A closed steel beam of 80 × 80 × 5 mm square tube carries a bolted-on access tower, outdoors, on a tank welding machine. At two places an M10 bolt passes upright through the middle of the beam, from its top face to its bottom face, and is tightened to 15 kN. Design the part that stands round the bolt inside the beam, so that the beam's walls aren't drawn together and no rain gets into the tube along the bolt. Holes in the beam may be of any size up to 20 mm. We need 24 a year.

The part has to carry the clamping force from wall to wall and close the beam round the bolt. A plain length of round tube does both, once each end is welded to the beam's face.

It is sawn from 16 × 2.5 mm tube in S235, which welds to the beam without trouble. The bore of 11 mm passes an M10 bolt with 1 mm to spare. The section is π/4 × (16² − 11²) = 106 mm², so 15 kN gives 141 MPa, below the steel's 235 MPa even if the beam's own walls carried nothing.

The length is 80 mm, the same as the beam's height, so the ends lie flush. The weld round each end stands proud just where the washer and the tower's tube bear, so it is ground level with the beam's face; then both seat flat. No machining is needed beyond the two saw cuts.

The part in build123d (millimetres):

```python
"""Beam sleeve."""

from build123d import *

BEAM = 80
SLEEVE = (16, 2.5)  # tube and wall of the sleeves that are welded in flush where a bolt passes a tube
Z = Vector(0, 0, 1)
UP = (Align.CENTER, Align.CENTER, Align.MIN)


def at(origin, z=Z, x=None):
    return Location(Plane(origin, x_dir=x, z_dir=z))


def barrel(origin, way, d, length, mode=Mode.ADD):
    with Locations(at(origin, way)):
        Cylinder(d / 2, length, align=UP, mode=mode)


def disc(d, z0, z1, mode=Mode.ADD):
    barrel((0, 0, z0), Z, d, z1 - z0, mode)


def round_tube(outside, wall, length):
    with BuildPart() as part:
        disc(outside, 0, length)
        disc(outside - 2 * wall, 0, length, Mode.SUBTRACT)
    return part.part


result = round_tube(*SLEEVE, BEAM)
```
